When nitrogen is not yet pure enough it is vented, and the vent must draw as much as the user would: 20 Nm³/h at 0.5 MPa gauge, into a line near atmospheric pressure. Design the piece that joins the vent valve to that line and sets this flow. One end is welded into the valve's stainless socket, 22.1 mm in bore and 12 mm deep. The other goes 16 mm into a cutting-ring fitting for 22 mm tube, whose nut must slide back clear of its thread; 54 mm between the two stops allows that. Dry gas, up to 1.1 MPa; 150 a year.

Flow through a small hole at this pressure ratio is choked, so it depends only on the hole and the upstream pressure. An ideal 2.8 mm hole passes 24.7 Nm³/h at 0.6 MPa absolute; with a discharge coefficient of about 0.8 that is 20 Nm³/h. The coefficient is to be checked on the first pieces.

Stub and orifice are one piece, so no loose insert can be lost or left out. It is 22 mm in diameter and 54 mm long, made from bright 304 bar, which welds to the valve and suits the cutting ring as it comes.

A 16 mm bore runs in from the valve's end and leaves a 3 mm web at the far end. The orifice is drilled from that end, where a short drill starts true. The 3 mm wall backs up the cutting ring. Edges have 0.3 mm chamfers, to enter socket and fitting.

The model, in CadQuery:

```python
"""Vent nozzle. Passes the rated 20 Nm3/h at 0.5 MPa, so that purity is proved at the flow that is delivered."""

import cadquery as cq

TUBE = 22
STUB_L = 54
VENT_ORIFICE = 2.8
NOZZLE_T = 3
NOZZLE_BORE = 16

length = STUB_L
orifice = VENT_ORIFICE

part = (
    cq.Workplane("XY")
    .circle(TUBE / 2)
    .extrude(length)
    .edges("%CIRCLE")
    .chamfer(0.3)
    .faces("<Z")
    .workplane()
    .hole(NOZZLE_BORE, length - NOZZLE_T)
    .faces(">Z")
    .workplane()
    .hole(orifice)
)

result = part
```
